Take the front lower edge of a battery pack as the datum: the pack is 195 mm long, 76 mm wide and 2.36 kg, lies in the nose of a survey drone, sloping 5.5° down toward the tail between upright frames, and needs a floor under it. That floor spans from a frame face 1 mm ahead of the datum to another 204 mm behind it, both of which can be slotted up to 30.2 mm wide at the middle, and also rests on a cross frame at 146 mm that leaves 64.2 mm of width. A 20 mm wide strap, centred at 112 mm, must pass round pack and floor without slipping along them; gusts load the floor with 88 N, and the yearly need is 150.

Bending between the front frame and the cross frame decides the section. Spread over the pack's length, 88 N gives 0.45 N/mm, and over 146 mm a moment of 1.2 N·m. Phenolic laminate 2 mm thick is enough, and a laser cuts it without tooling.

The tray is 64 mm wide and 204.5 mm long. At each end a 30 mm wide tab reaches 3.5 mm further into the frame's slot, so the tray locates itself for bonding.

Six windows of 36 × 10 mm lighten the front half. They leave 34 mm of material across the tray, a section modulus of 22.7 mm³ and so 53 MPa; the laminate breaks above about 100 MPa.

Notches 20.2 mm wide and 6 mm deep in both edges hold the strap in place along the pack. They leave 52 mm of width, more than at the windows.

The model, in CadQuery:

```python
"""Battery tray. x runs aft along the slope from the pack's front edge, y = 0 is the middle; z = 0 is the tray's underside, so the pack lies on z = 2."""

import math
import cadquery as cq

BOND = 0.1
PLATE = 2  # frames, ribs and trays
NOSE_FRAME_X = 91
GEAR_FRAME_X = 296
TRAY_SLOPE = 5.5
TRAY_HALF = 32
PACK_X = NOSE_FRAME_X + 1
STRAP_X = 112
STRAP_WIDTH = 20
STRAP_NOTCH = 26
TRAY_TAB = 15

x0, x1 = -0.7, round((GEAR_FRAME_X - PLATE / 2 - BOND - PACK_X) / math.cos(math.radians(TRAY_SLOPE)), 1)
middle = cq.Workplane("XY", origin=((x0 + x1) / 2, 0, 0))

tabs = middle.rect(x1 - x0 + 7, 2 * TRAY_TAB).extrude(PLATE)
windows = (
    cq.Workplane("XY")
    .pushPoints([((start + end) / 2, y) for start, end in ((12, 48), (56, 92)) for y in (-14, 0, 14)])
    .rect(36, 10)
    .extrude(PLATE)
    .edges("|Z")
    .fillet(4)
)
notches = (
    cq.Workplane("XY")
    .pushPoints([(STRAP_X, side * (STRAP_NOTCH + 40) / 2) for side in (1, -1)])
    .rect(STRAP_WIDTH + 2 * BOND, 40 - STRAP_NOTCH)
    .extrude(PLATE)
)

result = (
    middle.rect(x1 - x0, 2 * TRAY_HALF)
    .extrude(PLATE)
    .edges("|Z")
    .fillet(4)
    .union(tabs)
    .cut(windows)
    .cut(notches)
)
```
